When a fitter draws off the lower back cover of this robot, the bracket that holds its right corner must stay on the chassis. Design that bracket, for 100 robots a year. All sizes are from the floor under the robot's centre. It stands on a steel plate whose top is 90 mm up and whose rear edge is 286 mm back, with an M5 thread 140 mm to the right and 274 mm back; the M5 x 12 screw has a washer 15 mm across and 2 mm thick. The cover is a 3 mm shell, held by an M4 screw, in an 8 mm hole under a washer, 140 mm to the right and 112 mm up. There its skin is about 310 mm back and faces 14 degrees outward and 12 degrees up. Shell and plate can be a millimetre or two out of place. Half of a 100 N kick on the cover comes through this bracket.

The cover's screw stands askew to the plate in two directions, and the cover must rest on a face that follows its curve. Printed PA12 gives that face directly; a bent steel angle would touch the shell at one edge only.

The pad behind the cover is 28 mm wide, 37 mm high and 3 mm thick, with a gap of 0.03 mm so that the cover seats without glue. Behind it a brass M4 insert for repeated use sits square to the skin; its 11 mm boss lies wholly inside the upright, which holds it.

The foot is 20 mm wide and 4.5 mm thick. Its 8 mm hole lets the M5 screw shift 1.5 mm either way under the heavy washer. In height, the cover's own 8 mm hole gives the M4 screw as much. A solid upright, 20 mm wide, rises from the foot to the pad and starts 11 mm behind the screw, which leaves room for the washer. The kick of 50 N acts 20 mm above the foot and bends it to 50 × 20 / 40.5 = 25 MPa beside its hole, about half of what PA12 bears.

The model, in CadQuery:

```python
"""Right tail post."""

import math
import cadquery as cq

SKIRT = ((44, 275, 273, 332, 3.1, 3.8), (145, 267, 262, 312, 3.0, 3.6), (245, 257, 248, 282, 2.9, 3.25),
         (345, 242, 229, 248, 2.75, 2.9), (445, 220, 207, 213, 2.6, 2.6), (545, 195, 186, 186, 2.45, 2.45),
         (645, 180, 167, 167, 2.35, 2.35), (746, 174, 159, 159, 2.3, 2.3))
DRAFT = math.tan(math.radians(2))  # each half leans in from the side seam
WALL = 3
BOND = 0.15  # glue line under and beside formed shells
LINING = (WALL + BOND, 2 * WALL + BOND)  # depths under the skin of what is bonded inside
SEATING = (WALL + 0.03, LINING[1])  # the same of what a cover is screwed to
TAIL_X, TAIL_Y, TAIL_Z, TAIL_W = 140, 274, 112, 28  # the posts that the lower back is screwed to, and the height of its screws
WIDE = {4: 7, 5: 8}
TAB_T = 4.5
INSERT_BOSS = 11
PLATE_T = 5
REAR_CASTOR = (63, 22, 85, 25)


def block(x, y, z):
    return cq.Workplane(origin=(x[0], y[0], z[0])).box(x[1] - x[0], y[1] - y[0], z[1] - z[0], centered=False)


def peg(point, way, d, length, start=0):
    """A cylinder along way, from start to start + length beyond the point."""
    return cq.Workplane(cq.Plane(point + way * start, normal=way)).circle(d / 2).extrude(length)


def row_at(rows, z):
    """The sizes at any height, on smooth curves through the rows."""
    def rate(i):
        a, b = rows[max(i - 1, 0)], rows[min(i + 1, len(rows) - 1)]
        return [(v - u) / (b[0] - a[0]) for u, v in zip(a, b)]

    k = min(max(sum(r[0] <= z for r in rows) - 1, 0), len(rows) - 2)
    h = rows[k + 1][0] - rows[k][0]
    t = (z - rows[k][0]) / h
    if not 0 <= t <= 1:
        end = k + (t > 1)
        return [v + r * (z - rows[end][0]) for v, r in zip(rows[end], rate(end))]
    return [(1 + 2 * t) * (1 - t) ** 2 * a + t * (1 - t) ** 2 * h * p + t * t * (3 - 2 * t) * b + t * t * (t - 1) * h * q
            for a, b, p, q in zip(rows[k], rows[k + 1], rate(k), rate(k + 1))]


def skin_point(rows, side, z, turn):
    """A point of the front (side -1) or back (1); turn runs from -90 at the right seam to 90 at the left."""
    _, half, *sizes = row_at(rows, z)
    deep, full = sizes[side > 0], sizes[2 + (side > 0)]
    s, c = math.sin(math.radians(turn)), math.cos(math.radians(turn))
    r = (abs(s) ** full + abs(c) ** full) ** (-1 / full)
    return cq.Vector((half - DRAFT * deep * r * c) * r * s, side * deep * r * c, z)


def skin_normal(rows, side, z, turn):
    across = skin_point(rows, side, z, turn + 0.01) - skin_point(rows, side, z, turn - 0.01)
    up = skin_point(rows, side, z + 0.1, turn) - skin_point(rows, side, z - 0.1, turn)
    return (up.cross(across) * side).normalized()


def skin_spot(rows, side, x, z):
    """The point of the skin at x and z, and the way out."""
    low, high = -90, 90
    for _ in range(30):
        turn = (low + high) / 2
        low, high = (turn, high) if skin_point(rows, side, z, turn).x < x else (low, turn)
    return skin_point(rows, side, z, turn), skin_normal(rows, side, z, turn)


def skin_curve(rows, side, z, depth):
    """The level curve at z that lies a depth under the skin, from seam to seam."""
    points = []
    for turn in range(-90, 91, 6):
        source = z
        for _ in range(3):
            source = z + depth * skin_normal(rows, side, source, turn).z
        p = skin_point(rows, side, source, turn) - skin_normal(rows, side, source, turn) * depth
        points.append(cq.Vector(p.x, p.y * (abs(turn) < 90), z))
    return cq.Edge.makeSpline(points, parameters=list(range(len(points))))


def skin_levels(rows):
    heights = [r[0] for r in rows]
    inner = [a + (b - a) * k / 2 for a, b in zip(heights, heights[1:]) for k in (0, 1)]
    return [heights[0] - 20, *inner, heights[-1], heights[-1] + 10]


def skin(rows, depth):
    """The solid whose face lies a depth under the skin."""
    wires = [cq.Wire.assembleEdges([skin_curve(rows, side, z, depth) for side in (-1, 1)])
             for z in skin_levels(rows)]
    return cq.Workplane(obj=cq.Solid.makeLoft(wires))


WING_TOP = REAR_CASTOR[2] + PLATE_T


def make_left_tail_post():
    """It stays on the base plate's wing when the lower back comes off."""
    sides, body = (TAIL_X - TAIL_W / 2, TAIL_X + TAIL_W / 2), (TAIL_X - 10, TAIL_X + 10)
    seat = (
        skin(SKIRT, SEATING[0])
        .intersect(block(sides, (0, 400), (WING_TOP - 1, TAIL_Z + 14)))
        .cut(skin(SKIRT, SEATING[1]))
    )
    # The foot and the rib, cut off inside the lining that carries them
    ribs = (
        block(body, (TAIL_Y - 10, 400), (WING_TOP, WING_TOP + TAB_T))
        .union(block(body, (TAIL_Y + 11, 400), (WING_TOP, TAIL_Z + 9)))
        .intersect(skin(SKIRT, sum(LINING) / 2))
    )
    foot_hole = peg(cq.Vector(TAIL_X, TAIL_Y, WING_TOP), cq.Vector(0, 0, 1), WIDE[5], TAB_T)

    # A boss for an M4 insert
    point, way = skin_spot(SKIRT, 1, TAIL_X, TAIL_Z)
    return (
        seat.union(ribs)
        .cut(foot_hole)
        .union(peg(point, way, INSERT_BOSS, 9, -14))
        .cut(peg(point, way, 5, 20, -16))
    )


result = make_left_tail_post().mirror("YZ")
```
